Upper half of a quadcopter's folding arm: it hides the leads and keeps the motor in. Millimetres from the pivot: x along the arm, z up from the joint with the lower half.

- Lower half: channel 7.0 wide outside, 5.0 inside. A rib on each of its walls, with the outer face at x 23.5, keeps this part from sliding toward the pivot. At its end a sprung stirrup has an opening 3.0 wide, its upper edge at z 1.75 and x 40.8, to snap over this part.
- Hinge tube: 5.63 across at z 0, narrowing 0.5° a side. Ceiling z 4.1, reaching 6.3 from the pivot. The arm must turn freely but hardly tilt.
- Motor: 7.0 across, axis x 35.7, top z 11.4, with a 2.5 boss 0.5 high. It gives off about 1 W and pulls up with 0.2 N.
- Propeller hub: 4.0 across, from z 12.7.
- Two 0.7 leads, one above the other, leave sideways close to the barrel.
- Moulds without side cores; 800,000 a year.

The motor has to be held down and cooled at once. A cage 9.5 mm across rises round the can, and four fingers about 2.5 mm wide carry a ring 0.15 mm above the can's top. The windows between them bare the can to the air. They are open toward the top, so plain mould halves form them. The ring's hole is 4.6 mm, clear of the hub.

The barrel has 0.2 mm of play on the tube and ends 0.05 mm under the ceiling. A pad carries that height out to 6.0 mm from the pivot, where it limits the tilt better than the barrel's own edge.

At the outer end a lug 2.7 mm wide catches 0.35 mm under the stirrup. Tabs at x 12 and 24 find the channel, and the outer pair bears on its ribs, so that the lug stays under the stirrup. Notches 1.6 mm high and 1.2 mm wide beside the barrel let the two leads out, and there is one on each side, so the piece fits both hands. It is injection moulded in ABS, with a 1.0 mm beam wall.

Outside the beam the barrel is formed from above, but inside the channel and in the notches from below, and so its 0.6° of draft is reversed there: the radius grows from 3.90 mm at z 0 to 3.93 mm at the channel's roof. With the outside's draft it would shrink to 3.87 mm, an undercut of 0.03 mm that drags on the core.

The model, in CadQuery:

```python
"""Arm cover."""

import math
import cadquery as cq

WALL = 1.0
DRAFT = 1.0
FINE_DRAFT = 0.6  # bores, ribs and hooks
SHUT_DRAFT = 3.0  # where steel shuts on steel
PLAY = 0.2  # on the diameter of a moulded journal
LEAD_IN = 0.3
LATCH_PLAY = 0.15  # behind a barb
GAP = 0.1  # between mouldings that only lie against each other
SEAM_LOW = 14.7
ARM_L = 35.7
LEDGE_Z = 6.7
HOUSING_R = 6.3
JOURNAL_D = 5.7
END_PLAY = 0.1
BARREL_R = 3.9
ARM_Z = 10.6
BARREL_DOWN, BARREL_UP = ARM_Z - LEDGE_Z - END_PLAY / 2, SEAM_LOW - ARM_Z - END_PLAY / 2
BEAM_W = 7.0
BEAM_UP = 3.5
BEAM_CHAMFER = 0.6
CAGE_R, CAGE_TOP, CAGE_WINDOW, FINGER_W = 4.75, 12.6, 4.9, 2.6
STIRRUP_X = (5.0, 6.2)
LUG_W, LUG_H, LUG_CATCH = 2.7, 1.6, 0.35
TAB_XS = (12, 24)  # tabs that locate the cover on the arm
LEAD_Z, LEAD_WAY = 1.6, 1.2  # the cover's notches, by which the leads leave the beam and go round the barrel: height and width
MOTOR_D = 7.0
MOTOR_TOP = 11.4
HUB_D = 4.0


def tan(degrees):
    return math.tan(math.radians(degrees))


def slab(x, y, z, draft=0):
    """A block between pairs of coordinates; with draft it narrows from the first z to the second."""
    (x0, x1), (y0, y1), (z0, z1) = sorted(x), sorted(y), z
    block = (
        cq.Workplane("XY")
        .moveTo((x0 + x1) / 2, (y0 + y1) / 2)
        .rect(x1 - x0, y1 - y0)
        .extrude(abs(z1 - z0), taper=draft)
    )
    if z1 < z0:
        block = block.mirror("XY")
    return block.translate((0, 0, z0))


def pin(d, z0, z1, at=(0, 0), draft=FINE_DRAFT):
    """A boss or cored hole, d across at z0."""
    tip = d / 2 - abs(z1 - z0) * tan(draft)
    return (
        cq.Workplane("XZ")
        .polyline([(0, z0), (d / 2, z0), (tip, z1), (0, z1)])
        .close()
        .revolve(360, (0, 0, 0), (0, 1, 0))
        .translate((*at, 0))
    )


def lead_in(d, z, way, at=(0, 0)):
    """The chamfer at the mouth of a hole that runs up (way 1) or down (way -1) from z."""
    return pin(d + 2 * LEAD_IN, z, z + way * (LEAD_IN + GAP), at, 45)


def about(middle, width):
    return middle - width / 2, middle + width / 2


def beam(depth, wall=0.0):
    """Half of the beam, up or down from the seam; with a wall, the channel in it."""
    way, half = math.copysign(1, depth), BEAM_W / 2 - wall
    deep, corner = abs(depth) - wall, BEAM_CHAMFER - 0.35 * wall
    side = half - (deep - corner) * tan(DRAFT)
    points = [(half, 0), (side, way * (deep - corner)), (side - corner, way * deep)]
    points += [(-y, z) for y, z in reversed(points)]
    return cq.Workplane("YZ").polyline(points).close().extrude(ARM_L)


def barrel_bore():
    """Through arm and cover, with the journal's taper. The barrel is shut all round, so that no lead can get into it."""
    d = JOURNAL_D + PLAY
    return pin(d, -BARREL_DOWN, BARREL_UP, draft=0.5).union(lead_in(d, -BARREL_DOWN, 1))


def lead_notches():
    """Through both walls of the cover's beam, close to the barrel: the leads take the outer one."""
    return pin(2 * (BARREL_R + LEAD_WAY), 0, LEAD_Z).cut(pin(2 * BARREL_R, 0, LEAD_Z, draft=-FINE_DRAFT))


def stirrup_face(z):
    """The inner face of the stirrup leans out: the mould's halves shut on each other there."""
    return ARM_L + STIRRUP_X[0] + z * tan(SHUT_DRAFT)


def cage_bore():
    return pin(MOTOR_D + 0.32, 0, MOTOR_TOP + LATCH_PLAY, (ARM_L, 0), 0.55)


def cage_windows():
    """Four windows between the fingers, open toward the top."""
    window = (
        slab((FINGER_W / 2 - GAP, 8), (FINGER_W / 2 - GAP, 8), (CAGE_TOP, CAGE_WINDOW), DRAFT)
        .faces("<Z")
        .edges("<X or <Y")
        .fillet(0.8)
        .cut(pin(MOTOR_D - 0.1, 0, CAGE_TOP, draft=0))
    )
    return [window.rotate((0, 0, 0), (0, 0, 1), angle).translate((ARM_L, 0, 0)) for angle in range(0, 360, 90)]


cage = pin(2 * CAGE_R, 0, CAGE_TOP, (ARM_L, 0), FINE_DRAFT).faces(">Z").edges().chamfer(0.3)

cover = (
    beam(BEAM_UP)
    .union(cage)
    .union(pin(2 * BARREL_R, 0, BARREL_UP))
    .union(slab((0, HOUSING_R - 0.3), about(0, BEAM_W / 2), (BEAM_UP, BARREL_UP)))  # a pad under the ceiling, so that the arm can't rock
    .union(slab((ARM_L, stirrup_face(LUG_H + LATCH_PLAY) + LUG_CATCH), about(0, LUG_W), (0, LUG_H)))  # the lug that the stirrup snaps over
)

# The channel's core leaves downward, and so the barrel widens toward the roof
channel = (
    beam(BEAM_UP, WALL)
    .cut(pin(2 * BARREL_R, 0, BEAM_UP, draft=-FINE_DRAFT))
    .cut(pin(2 * CAGE_R - 0.2, 0, BEAM_UP, (ARM_L, 0), 0))
)
cover = cover.cut(channel)
for tool in [cage_bore(), *cage_windows(), barrel_bore(), lead_notches()]:
    cover = cover.cut(tool)
cover = cover.cut(pin(HUB_D + 0.6, MOTOR_TOP, CAGE_TOP, (ARM_L, 0), 0))

# Ribs that find the arm's channel
edge = BEAM_W / 2 - WALL - GAP
for x in TAB_XS:
    for side in (-1, 1):
        cover = cover.union(
            slab(about(x, WALL), (side * (edge - WALL), side * (edge + 0.3)), (0, BEAM_UP - WALL + 0.2))
        ).union(slab(about(x, WALL), (side * (edge - WALL), side * edge), (0, -1), 3))

result = cover
```
